This is one half of a die pair that presses cable fittings to 30 mm diameter, with at least 20 mm of pressed length. Both halves are the same part and meet face to face under 595 kN.

Datum: centre of the parting face, y along the conductor.
- The half lies in a half-round steel seat, 82 mm across and 68 mm long, and slides in along y, with either of its ends first.
- Two retaining plates lie over its edges. Their inner edges are at x ±38 and their undersides 7 mm below the parting face.
- A sprung finger, 5 mm thick, reaches 1.3 mm into the seat at 22 mm from the middle of its length. It must catch whichever way round the die goes in.

The conductor leaves at both ends and must not be nicked. 800 a year.

Nearly every surface here is round about the conductor, so the blank is turned from H13 bar, milled to a half, hardened and ground on its face and back.

The outside is 81.94 mm, 0.06 under its seat. That leaves 26 mm of wall round the 30 mm cavity. The cavity is straight for 26 mm and then flares to 60 mm, so the conductor doesn't leave over a square edge. A shallow groove each side of the cavity, 17.5 mm from the middle, takes flash.

Straight rebates start at x ±37.5 and go 7.2 mm deep. They clear the retaining plates and leave an edge about 2 mm wide under them. The back has two catch grooves, 5.6 mm wide and 1.6 deep, one 22 mm each side of the middle, so the die latches either way round.

The model, in FreeCAD:

```python
"""Die."""

import FreeCAD as App
import Part
from FreeCAD import Vector

EDGE, CHAMFER = 0.5, 1
DIE_D, DIE_L, DIE_PLAY = 82, 68, 0.06
CAVITY_D, MOUTH_D, LAND, MOUTH_STEP = 30, 60, 26, (65, 1)
FLASH_X, FLASH_R, FLASH_DEPTH = 17.5, 1.25, 0.8
REBATE_X, HORN_DROP, REBATE_PLAY = 37.5, 7, 0.2
CATCH_W, CATCH_DEPTH = 5.6, 1.6  # a groove near each end of the die's back, so that it latches either way round
LATCH_Y = -22

r, cavity, mouth, end = (DIE_D - DIE_PLAY) / 2, CAVITY_D / 2, MOUTH_D / 2, DIE_L / 2
step, sunk = MOUTH_STEP[0] / 2, end - MOUTH_STEP[1]
floor, low, high = r - CATCH_DEPTH, -LATCH_Y - CATCH_W / 2, -LATCH_Y + CATCH_W / 2

# half of the profile, from one side of the catch groove round to the other
outline = Part.makePolygon([Vector(x, y, 0) for x, y in (
    (floor + EDGE, low), (r, low), (r, 0), (cavity, 0), (cavity, LAND / 2), (mouth, sunk), (step, sunk),
    (step, end), (r - CHAMFER, end), (r, end - CHAMFER), (r, high), (floor + EDGE, high))])
groove = [
    Part.makeCircle(EDGE, Vector(floor + EDGE, high - EDGE, 0), Vector(0, 0, 1), 90, 180),
    Part.makeLine(Vector(floor, high - EDGE, 0), Vector(floor, low + EDGE, 0)),
    Part.makeCircle(EDGE, Vector(floor + EDGE, low + EDGE, 0), Vector(0, 0, 1), 180, 270),
]
profile = Part.Face(Part.Wire([outline] + groove))
half = profile.revolve(Vector(0, 0, 0), Vector(0, 1, 0), 180)
die = half.fuse(half.mirror(Vector(0, 0, 0), Vector(0, 1, 0))).removeSplitter()

# rebates for the retainers, and flash grooves
rebate_z = -HORN_DROP - REBATE_PLAY
rebate = Part.makeBox(r, 2 * end, r, Vector(REBATE_X, -end, rebate_z))
corner = [e for e in rebate.Edges
          if abs(e.CenterOfMass.x - REBATE_X) < 1e-6 and abs(e.CenterOfMass.z - rebate_z) < 1e-6]
rebate = rebate.makeFillet(EDGE, corner)
flash = Part.makeCylinder(FLASH_R, 2 * end, Vector(FLASH_X, -end, FLASH_R - FLASH_DEPTH), Vector(0, 1, 0))
for tool in (rebate, flash):
    die = die.cut(tool).cut(tool.mirror(Vector(0, 0, 0), Vector(1, 0, 0)))

result = die.removeSplitter()
Part.show(result)
```
